Two of these walls, 470 mm apart inside, form the flanks of a welded column that carries a heavy overhung arm.

From the wall's lower rear corner, forward and up:
- The front plate's rear face is at 353 forward, over the full height.
- The foot plate lies between the walls, from 2 below the corner to 21 above.
- Ribs 8 thick start at 414 and 904 up.
- The top plate ends flush at 1,139 up.
- The back plate's outer face is flush with the wall's rear edge. It rises to 959, then leans forward at 38° to the top.

At the foot, the two walls together must be able to take 12 kN m of forward bending. The outside is in plain view and gets knocked. 200 a year, half for each side.

Bending acts in the plane of the wall, so a thin plate goes a long way. Two plates 8 thick and 353 deep have a section modulus of 2 × 8 × 353² / 6 = 332,000 mm³. They take 12 kN m at 36 MPa even without help from front and back. The 8 mm also stands knocks between the ribs.

I cut each wall in one piece from S235, 1,139 high, with the upper rear corner taken off 180 high and 141 deep to follow the leaning back plate. There are no openings: access belongs in the back, where it doesn't weaken these webs.

With no holes or bevels the plate has no hand. Turned over, it serves the other side, so one laser program covers all 200.

CAD program (CadQuery, mm):

```python
"""Column side."""

from math import radians, tan
import cadquery as cq

DECK_Z = 232
PAD_PROUD = 2
JOINT_Z = DECK_Z + PAD_PROUD
COLUMN_BACK, COLUMN_FRONT, COLUMN_TOP = 12, 380, 1375
FRONT_T = 15
SIDE_T = 8
FOOT_PROUD = 2
WALL_Z = JOINT_Z + FOOT_PROUD
COLUMN_H, COLUMN_D = COLUMN_TOP - WALL_Z, COLUMN_FRONT - FRONT_T - COLUMN_BACK
CHAMFER_H = 180
CHAMFER_ANGLE = 38
CHAMFER_RUN = CHAMFER_H * tan(radians(CHAMFER_ANGLE))

result = (
    cq.Workplane("XY")
    .polyline([(0, 0), (COLUMN_D, 0), (COLUMN_D, COLUMN_H), (CHAMFER_RUN, COLUMN_H), (0, COLUMN_H - CHAMFER_H)])
    .close()
    .extrude(SIDE_T)
)
```
